Pilots change a quadcopter's battery between heats, by hand. This strap holds it under a 1.5 mm plate.

- The plate has two slots, 13.8 x 1.8 mm, centred 15 mm either side of its middle. The strap crosses the plate's top between them and goes round the pack below.
- Packs need a loop of 60 to 86 mm below the plate.
- A 60 g pack pulls with 5.1 N in the hardest climb; each leg should hold at least 10 N.
- A USB socket above the plate needs one edge of the strap kept clear: 4.6 mm of its width, from 10 to 16 mm from the middle.
- Loose ends must not reach the propellers.
- The maker's printers cannot run soft filament.
- 500 a year, used outdoors.

A strap that stretches can both fit many packs and stay tight. TPU does this, and since it cannot be printed here it is moulded, lying on its side, with a slide for the eye.

The band is 12 x 0.8 mm and runs freely in the slots. Five hooks at 6 mm pitch close loops of 54 to 78 mm, so for each pack some hook leaves the strap stretched by 5 to 11 mm. I estimate 11 to 24 N from that, to be tested. The unused hooks lie inside the loop, away from the propellers.

The hooks are 6 mm wide on a thicker band of 1.6 mm. The eye is 10.5 mm long and spans two hooks, so the strap lies flat at the one that holds. Beyond it a 14 mm tab gives the fingers a grip.

The notch for the USB socket leaves 7.4 x 0.8 mm, the weakest section: 24 N there is 4 MPa, low for TPU.

The part in CadQuery (millimetres):

```python
"""Battery strap. Drawn on its side, empty and open. Its long end is threaded up through one slot and down through the other, goes round the pack, and is pulled by its tab over a hook."""

import cadquery as cq

SHEET = 1.5
BOTTOM_Z = 10  # underside of the bottom plate; the craft sits on its empty strap
CELL_Z = BOTTOM_Z + SHEET
STRAP_W, STRAP_T = 12, 0.8
STRAP_LEG, STRAP_BEND, STRAP_KNEE, FOLD_PITCH, FOLD_TOP = 15.2, 1.1, 8.9, 2.4, 6.6
RACK_FROM, RACK_TO, RACK_Z, RACK_T = -20.2, 11, 5, 1.6
HOOKS, HOOK_AT, HOOK_PITCH, HOOK_W, HOOK_H, HOOK_ROOT, HOOK_LIP = 5, -16.5, 6, 6, 2.5, 3, 1.2
EYE_AT, EYE_L, TAB_L, TAB_T, LATCH_PLAY = -4.3, 10.5, 14, 1.2, 0.2  # the eye, and the pull tab beyond it
USB_NOTCH = (6, 4.6)  # along and across: the strap stays clear of the board's socket


def rounded_polygon(corners, width):
    """A prism through (x, y, radius) corners, midway across the strap."""
    body = (
        cq.Workplane("XY", origin=(0, 0, (STRAP_W - width) / 2))
        .polyline([c[:2] for c in corners])
        .close()
        .extrude(width)
    )
    for x, y, radius in corners:
        if radius:
            body = body.edges(cq.selectors.NearestToPointSelector((x, y, STRAP_W / 2))).fillet(radius)
    return body


def rounded_path(corners, radius):
    """A line through (x, y) corners, with an arc at each bend."""
    points = [cq.Vector(x, y) for x, y in corners]
    path = cq.Workplane("XY").moveTo(*corners[0])
    for before, corner, after in zip(points, points[1:], points[2:]):
        start = corner + (before - corner).normalized() * radius
        end = corner + (after - corner).normalized() * radius
        path = path.lineTo(start.x, start.y).tangentArcPoint((end.x, end.y), relative=False)
    return path.lineTo(*corners[-1])


def strap_eye(depth):
    """The opening in the strap's long end, from its inner face outward. It spans two hooks, so that the strap lies flat at the one that holds it."""
    return (
        cq.Workplane("XY")
        .box(EYE_L, depth, HOOK_W + 2 * LATCH_PLAY)
        .edges("|Y")
        .fillet(0.5)
        .translate((EYE_AT + EYE_L / 2, TAB_T - depth / 2, STRAP_W / 2))
    )


floor, top, rack_top = STRAP_T / 2, CELL_Z + STRAP_T / 2, RACK_Z + RACK_T
thick, tip, throat = EYE_AT + EYE_L + 2, EYE_AT - TAB_L, RACK_Z - TAB_T - LATCH_PLAY
outer, middle, inner = (STRAP_LEG + k * FOLD_PITCH for k in (1, 0, -1))
rack = rounded_polygon([(HOOK_AT - 2, rack_top, 0), (HOOK_AT - 2, rack_top - STRAP_T, 0), (HOOK_AT - 1, RACK_Z, 0), (RACK_TO, RACK_Z, 0.4), (RACK_TO, rack_top, 0.6)], STRAP_W)
tab = rounded_polygon([(tip, 0, 0.5), (thick + 2, 0, 0), (thick + 2, STRAP_T, 0), (thick, TAB_T, 0), (tip, TAB_T, 0.5)], STRAP_W)
hook = rounded_polygon([(0, RACK_Z, 0), (0, throat, 0.2), (-HOOK_LIP, throat, 0.2), (-HOOK_LIP, RACK_Z - HOOK_H, 0.6), (HOOK_LIP, RACK_Z - HOOK_H, 1), (HOOK_ROOT, RACK_Z, 0)], HOOK_W)
eye = strap_eye(TAB_T)

path = rounded_path(
    [(HOOK_AT, rack_top - floor), (RACK_FROM, rack_top - floor), (RACK_FROM, STRAP_KNEE), (-STRAP_LEG, STRAP_KNEE), (-STRAP_LEG, top), (STRAP_LEG, top),
     (STRAP_LEG, STRAP_KNEE), (outer, STRAP_KNEE), (outer, floor), (middle, floor), (middle, FOLD_TOP), (inner, FOLD_TOP), (inner, floor), (thick, floor)],
    STRAP_BEND,
)
strap = (
    cq.Workplane("YZ", origin=(HOOK_AT, rack_top - floor, STRAP_W / 2))
    .rect(STRAP_T, STRAP_W)
    .sweep(path)
    .union(rack)
    .union(tab)
)
for k in range(HOOKS):
    strap = strap.union(hook.translate((HOOK_AT + k * HOOK_PITCH, 0, 0)))
strap = strap.cut(eye)

usb_notch = (
    cq.Workplane("XY")
    .box(USB_NOTCH[0], 2 * STRAP_BEND, USB_NOTCH[1], centered=False)
    .translate((STRAP_LEG + STRAP_T - USB_NOTCH[0], CELL_Z - STRAP_BEND, STRAP_W - USB_NOTCH[1]))
)
strap = strap.cut(usb_notch)

result = strap
```
